The battery hatch and the camera pod of a hand-launched drone are opened in the field, often with cold or gloved fingers. Each is held by one screw that must need no tool and must not get lost in the grass.

Measured from the face under the head:
- A spring washer of 0.5 mm and a sheet of 1 mm with a 4.5 mm hole.
- Behind the sheet, a DIN 6799 ring for a 3.2 mm groove, 0.6 mm thick, keeps the screw in the sheet.
- An M4 brass thread, 6 mm long, begins 3 mm from the face.
- Clear space for the head: 20 mm across, 15 mm high.

Fingers may apply 0.5 N m. The aircraft is short of weight allowance. 600 screws a year.

A round part with a thread and a groove is lathe work, finished from bar in one chucking. I choose 7075-T6: a steel screw would weigh nearly three times as much, and softer aluminium would leave less reserve in the narrow neck.

The head is 14 mm across and 9 mm high, enough for a gloved grip and inside the clear space. It is knurled.

Under the head comes a 1 mm land of full diameter, which centres the screw in its washer. Then the shank drops to 3.2 mm for 1.5 mm. The ring snaps in here, behind washer and sheet, and has room to move, so the screw turns freely while it stays captive.

The neck is about as thin as the thread's core. At 0.5 N m its shear stress is 16 × 500 / (π × 3.2³) = 78 MPa, well within the alloy's strength.

The shank is 8.5 mm long and so reaches 5.5 mm into the brass thread. A 0.5 mm chamfer helps it to start.

CAD program (CadQuery, mm):

```python
"""Thumbscrew. M4, with a knurled head; its origin is the face that bears.
Knurl and thread are drawn smooth, and the order must call for both."""

import cadquery as cq

THUMB_D = 14
THUMB_H = 9
THUMB_THREAD = 4
THUMB_L = 8.5
THUMB_LAND = 1
THUMB_RELIEF = 1.5
RING_BORE = 3.2

r, head, relief = THUMB_THREAD / 2, THUMB_D / 2, THUMB_LAND + THUMB_RELIEF
result = (
    cq.Workplane("XZ")
    .polyline([
        (0, -THUMB_L), (r - 0.5, -THUMB_L), (r, 0.5 - THUMB_L),
        (r, -relief), (RING_BORE / 2, -relief),
        (RING_BORE / 2, -THUMB_LAND), (r, -THUMB_LAND), (r, 0),
        (head - 0.5, 0), (head, 0.5),
        (head, THUMB_H - 0.5), (head - 0.5, THUMB_H), (0, THUMB_H),
    ])
    .close()
    .revolve(360, (0, 0, 0), (0, 1, 0))
)
```
